Three of these hold a hot aluminium block above the steel floor of a bench heater, so we need 4,500 a year.

Take the floor's top face as datum. The block's underside is 60 mm up and reaches 100 °C, while the floor should stay near room temperature. An M4 screw comes up through the floor, along the axis of your part and into the block. A soft insulating disc, 6 mm thick, must rest on your part with its underside 49.5 up. Its hole is Ø9.7 and should be stretched a little.

When someone leans on the block's edge with 150 N, one support takes about 170 N in compression. Let as little heat through as you can.

The part must be stiff, stand 100 °C and conduct badly. Phenolic laminate does all three and turns cleanly from rod, with no tool to pay for.

It is 60 mm long with a Ø4.5 bore for the screw, drilled from both ends because of its length. The lower 49.5 mm is Ø14, for a steady foot on the floor. Above that it steps down to a Ø10 neck. The step carries the insulating disc, and the neck stretches the disc's hole by 0.3 mm, so it grips.

The neck is the weakest section, with 62.6 mm² left round the bore. At 170 N that is 2.7 MPa, far below what the laminate bears. Each post passes less than 0.1 W. The steel screw inside passes about 0.7 W, so a thinner post would gain little.

CAD program (OpenSCAD, mm):

```openscad
// Post. Stands the hot block off the base; its shoulder carries the insulating pad.

$fn = 96;

BLOCK_Z = 68;
M4_CLEAR = 4.5;
HEATER_T = 1.5;
CLAMP_T = 3;
PAD_T = 6;
POST_D = 14;
NECK_D = 10;
FOOT_H = 6;
BASE_T = 2;
FLOOR_Z = FOOT_H + BASE_T;
POST_H = BLOCK_Z - FLOOR_Z;
NECK_H = HEATER_T + CLAMP_T + PAD_T;
eps = 0.01;

module post() {
    difference() {
        union() {
            cylinder(d = POST_D, h = POST_H - NECK_H);
            cylinder(d = NECK_D, h = POST_H);
        }
        translate([0, 0, -eps])
            cylinder(d = M4_CLEAR, h = POST_H + 2 * eps);
    }
}

post();
```
